A television mount has two horizontal steel rails, each fixed to the wall by its own screws, which carry the screen's load. This part joins the rails into one frame and keeps them parallel while the mount is packed, lifted and screwed up.

Datum: the wall face and the centre of the frame.
- Rail flanges stand out from the wall; their inner faces are 68.9 mm above and below centre.
- Each flange has two 5.5 mm holes for M5 screws, 25 mm either side of centre and 15.5 mm from the wall.
- The rails' backs are 3.4 mm thick; the part lies in front of them.
- Wall-screw slots start 32 mm either side of centre, 57.7 mm up and down. They take 8 mm coach screws on 16 mm washers. Keep them free.
- Folded arms come to 5.9 mm from the wall within 20 mm of mid height.
- Dry rooms, black. Keep it light and cheap.
- 100,000 a year.

The wall screws take the screen's weight, so this piece only has to hold two rails at their spacing. Thin mild sheet is enough: DC01, 1.52 mm, from a progressive die and powder coated black.

It is a flat web with a foot bent forward at each end. The feet lie against the inner faces of the flanges and carry the four 5.5 mm holes. They are 64 mm wide, which leaves 7 mm from each hole's centre to the side edge.

The web starts 3.42 mm from the wall, in front of the rails, and ends at 4.94 mm. That leaves about 1 mm behind the folded arms, so it has no ribs or beads.

The sides curve in to a 53 mm waist. That curve alone leaves the web about 61 mm wide at the height of the wall slots. It clears the slots themselves, but not the washers: with a screw at a slot's inner end, 36 mm from centre, the washer overlaps a web of that width by 2.7 mm and can't lie flat. So the web's sides have four notches of 9 mm radius, centred 36 mm either side of centre and 57.7 mm up and down. They clear the washer by 1 mm and leave the web 54 mm wide there. Two upright slots, 50 x 28 mm, take out more mass. A 10 mm bridge between them ties the sides together.

CAD program (OpenSCAD, mm):

```openscad
// Wall upright.

$fn = 96;

THIN = 1.52;
HEAVY = 3.42;
BEND = 0.8;  // inside radius, in thicknesses
ZONE = BEND + 1;  // outside radius, in thicknesses
WALL_Z = 72.3;
UPRIGHT_Z = WALL_Z - HEAVY;
UPRIGHT_W = 64;
WAIST = 53;
UPRIGHT_SLOT = [50, 28];  // two slots lighten the upright
UPRIGHT_SLOT_Z = 30;
FOOT_X = 25;
FOOT_Y = 15.5;
FOOT_HOLE = 5.5;
NOTCH_X = 36;  // clear a 16 mm washer at the inner end of a wall slot
NOTCH_Z = 57.7;
NOTCH_R = 9;
FOOT_DEPTH = 22;
FOOT_RADIUS = 4;
eps = 0.01;

// Side profile of a block, inset from the web and feet, with rounded bends.
// extra lengthens it past the tips of the feet.
module rounded_block(inset, radius, extra = 0) {
    z = UPRIGHT_Z - inset;
    hull() {
        translate([-HEAVY - FOOT_DEPTH - extra, -z])
            square([FOOT_DEPTH - inset - radius + extra, 2 * z]);
        for (s = [1, -1])
            translate([-HEAVY - inset - radius, s * (z - radius)])
                circle(radius);
    }
}

// Plan outline that rounds the corners of the feet.
module foot_outline() {
    y = -HEAVY - FOOT_DEPTH + FOOT_RADIUS;
    hull() {
        translate([-UPRIGHT_W / 2, y])
            square([UPRIGHT_W, -y]);
        for (s = [1, -1])
            translate([s * (UPRIGHT_W / 2 - FOOT_RADIUS), y])
                circle(FOOT_RADIUS);
    }
}

// web and feet, bent from one sheet
module upright() {
    intersection() {
        rotate([90, 0, 90])
            linear_extrude(UPRIGHT_W, center = true)
                difference() {
                    rounded_block(0, ZONE * THIN);
                    rounded_block(THIN, BEND * THIN, eps);
                }
        linear_extrude(2 * WALL_Z, center = true)
            foot_outline();
    }
}

// waist of the web, between the bends
top = UPRIGHT_Z - ZONE * THIN;
waist_depth = (UPRIGHT_W - WAIST) / 2;
waist_r = (top * top + waist_depth * waist_depth) / (2 * waist_depth);
waist_angle = asin(top / waist_r);
waist_steps = 64;

module waist() {
    arc = [
        for (i = [0 : waist_steps])
            let (a = waist_angle * (2 * i / waist_steps - 1))
                [WAIST / 2 + waist_r * (1 - cos(a)), waist_r * sin(a)]
    ];
    for (m = [0, 1])
        mirror([m, 0])
            polygon(concat(arc, [[UPRIGHT_W, top], [UPRIGHT_W, -top]]));
}

module slots() {
    for (s = [1, -1])
        translate([0, s * UPRIGHT_SLOT_Z])
            hull()
                for (u = [1, -1])
                    translate([0, u * (UPRIGHT_SLOT[0] - UPRIGHT_SLOT[1]) / 2])
                        circle(d = UPRIGHT_SLOT[1]);
}

module foot_holes() {
    for (s = [1, -1])
        translate([s * FOOT_X, -FOOT_Y, 0])
            cylinder(d = FOOT_HOLE, h = 2 * WALL_Z, center = true);
}

module washer_notches() {
    for (s = [1, -1], u = [1, -1])
        translate([s * NOTCH_X, u * NOTCH_Z])
            circle(NOTCH_R);
}

difference() {
    upright();
    rotate([90, 0, 0])
        linear_extrude(HEAVY + 2 * THIN) {
            waist();
            slots();
            washer_notches();
        }
    foot_holes();
}
```
